Above each engine door of a generator canopy there is a gap in the wall, 743 mm wide. The part that fills it also lets in cooling air, about 0.27 m³/s. Heights count from the top of the door opening, depths from the wall's outer face.

On one side stands a post with an M8 thread at height 53. On the other is a corner panel with 9 mm holes at 53 and 163. All lie 24 mm deep. On the opposite wall the two neighbours change sides.

The roof's skirt laps over the outside from 203 mm up. It is held by M6 screws at 220, in the middle and 315 mm to either side. The roof's slope starts at 238.

The door's seal presses on a face 42 mm deep that reaches 20 mm below the opening's top. The neighbours provide this face over the outermost 20 mm at each end. Two rain louvres, 554 mm wide, go behind the air holes. Inside, 100 mm of depth is free. 600 a year.

The same part has to serve both walls, where post and corner panel change places. I make it symmetrical, with two holes in each end. One hole at the post stays empty, and in return there is a single part to make 600 times a year.

It is a tray of 2 mm DC01, laser cut, folded and powder coated, 743 mm wide and 235 high. All four edges go back 40 mm. That stiffens the sheet round the air holes and gives the end bolts their flanges.

Air enters through 18 × 4 square holes of 25 mm, about 44,000 mm² in all, so it flows at 0.27 / 0.044 = 6 m/s. The field is 535 mm wide and lies within the 554 mm louvres.

A lip for the door's seal hangs 20 mm below the tray, 42 mm deep. It stops 21 mm short of each end, which leaves 1 mm to the neighbours' own lips.

The end holes are 10.5 mm, to take press-in M8 nuts at the corner panel. At the post a flanged bolt head covers the same hole.

The model, in build123d:

```python
"""Long header. z = 0 is the top of the skid, 1247 below the top of the door opening; y = 0 is the wall's outer face, and y points inward."""

from itertools import pairwise
from build123d import *

def both(half, middle=0):
    return middle - half, middle + half


def row(count, pitch, middle=0):
    return [middle + (k - (count - 1) / 2) * pitch for k in range(count)]


def grid(us, vs):
    return [(u, v) for u in us for v in vs]


LENGTH = 3600
DECK = 420  # top of the skid
SHEET = 2  # canopy and cabinet sheet, bent to an inside radius of one thickness
BEND = 2 * SHEET  # outside radius of such a bend
THROUGH = both(SHEET + 1)  # a cut through one sheet
CLEAR = {4: 4.5, 5: 5.5, 6: 6.6, 8: 9, 10: 11, 12: 13.5, 16: 17.5}
CLINCH = {4: (5.4, 7.9, 2), 6: (8.7, 11, 4), 8: (10.5, 12.7, 5.5), 10: (14, 17.4, 7.5)}  # hole, body, height
SEAMS = (0, 343, 978, 1562, 1720, 2463, LENGTH)
CORNER_W, SHORT_BAY, MIDDLE_W, POST_W, LONG_BAY, FAR_W = (b - a for a, b in pairwise(SEAMS))
WALL_TOP = 1902
WALL_H = WALL_TOP - DECK
FLANGE, LIP, BOLT_IN = 40, 20, 24  # depth of the panels, width of a door's rebate, bolt line behind the face
LIP_BACK = FLANGE + BEND
LONG_OPENING = (523, 1667)
LONG_SEAM_ZS = (472, 1720, 1830)
SKIRT_Z = 1887
LONG_SCREWS = row(3, 315)
MESH, MESH_PITCH, MESH_R = 25, 30, 3
LONG_GRILLE = (18, 4)
HEADER_GRILLE_Z = 1759
WAY = {"x": (1, 0, 0), "y": (0, 1, 0), "z": (0, 0, 1), "-x": (-1, 0, 0), "-y": (0, -1, 0), "-z": (0, 0, -1)}


def outline(*corners):
    """A face through corners (u, v), rounded where a corner is (u, v, radius)."""
    turn = sum(a[0] * b[1] - a[1] * b[0] for a, b in pairwise([*corners, corners[0]]))
    with BuildSketch() as face:
        Polygon(*[c[:2] for c in corners[::1 if turn > 0 else -1]], align=None)
        for u, v, radius in (c for c in corners if len(c) == 3):
            fillet(face.vertices().sort_by_distance((u, v, 0))[0], radius)
    return face.sketch


def folded(*corners, t=SHEET, r=None):
    """Bent sheet seen on edge: one face runs through the corners and the metal lies to its left. r, or a corner's third number, is the inside radius."""
    points = [Vector(*c[:2]) for c in corners]
    lefts = [(b - a).normalized().rotate(Axis.Z, 90) for a, b in pairwise(points)]
    face, back = [], []
    for corner, point, before, after in zip(corners, points, [lefts[0], *lefts], [*lefts, lefts[-1]]):
        inner = point + (before + after) * (t / (1 + before.dot(after)))
        radius, turn = corner[2] if len(corner) == 3 else r or t, before.cross(after).Z
        radii = [(), ()] if abs(turn) < 1e-6 else [(radius + t,), (radius,)][::1 if turn > 0 else -1]
        face.append((point.X, point.Y, *radii[0]))
        back.append((inner.X, inner.Y, *radii[1]))
    return outline(*face, *reversed(back))


def circles(d, *centres, bore=0):
    with BuildSketch() as face:
        with Locations(*(centres or [(0, 0)])):
            Circle(d / 2)
            if bore:
                Circle(bore / 2, mode=Mode.SUBTRACT)
    return face.sketch


def rectangles(wide, high, *centres, r=0):
    with BuildSketch() as face:
        with Locations(*(centres or [(0, 0)])):
            if r:
                RectangleRounded(wide, high, r)
            else:
                Rectangle(wide, high)
    return face.sketch


def prism(axis, span, sketch, mode=Mode.ADD):
    """Extrudes a sketch along an axis, between two coordinates."""
    start, end = sorted(span)
    plane = {"x": Plane.YZ.offset(start), "y": Plane.XZ.offset(-start), "z": Plane.XY.offset(start)}[axis]
    extrude(plane * sketch, amount=end - start, dir=WAY[axis], mode=mode)


def cut(axis, span, sketch):
    prism(axis, span, sketch, Mode.SUBTRACT)


def above(*heights):
    return [z - DECK for z in heights]


def grille(size, *centres):
    columns, rows = size
    return rectangles(MESH, MESH, *[at for u, v in centres for at in grid(row(columns, MESH_PITCH, u), row(rows, MESH_PITCH, v))], r=MESH_R)


def tray(wide, zs, deep):
    """A face with all four edges folded back."""
    half, (low, high) = wide / 2, zs
    prism("z", (low + BEND, high - BEND), folded((-half, deep), (-half, 0), (half, 0), (half, deep)))
    prism("x", both(half - BEND), folded((deep, high), (0, high), (0, low), (deep, low)))


def seam_holes(span, zs, d=CLEAR[8]):
    cut("x", span, circles(d, *grid([BOLT_IN], above(*zs))))


def skirt_holes(xs):
    cut("y", (0, SHEET), circles(CLINCH[6][0], *grid(xs, above(SKIRT_Z))))


wide = LONG_BAY
opening = LONG_OPENING
seam_zs = LONG_SEAM_ZS[1:]
screws = LONG_SCREWS
holes = LONG_GRILLE

low = opening[1] - DECK
with BuildPart() as part:
    tray(wide, (low, WALL_H), FLANGE)
    prism("x", both(wide / 2 - LIP - 1), folded((BOLT_IN, low), (LIP_BACK - SHEET, low), (LIP_BACK - SHEET, low - LIP)))
    seam_holes(both(wide / 2), seam_zs, CLINCH[8][0])
    skirt_holes(screws)
    cut("y", THROUGH, grille(holes, (0, HEADER_GRILLE_Z - DECK)))

result = part.part
```
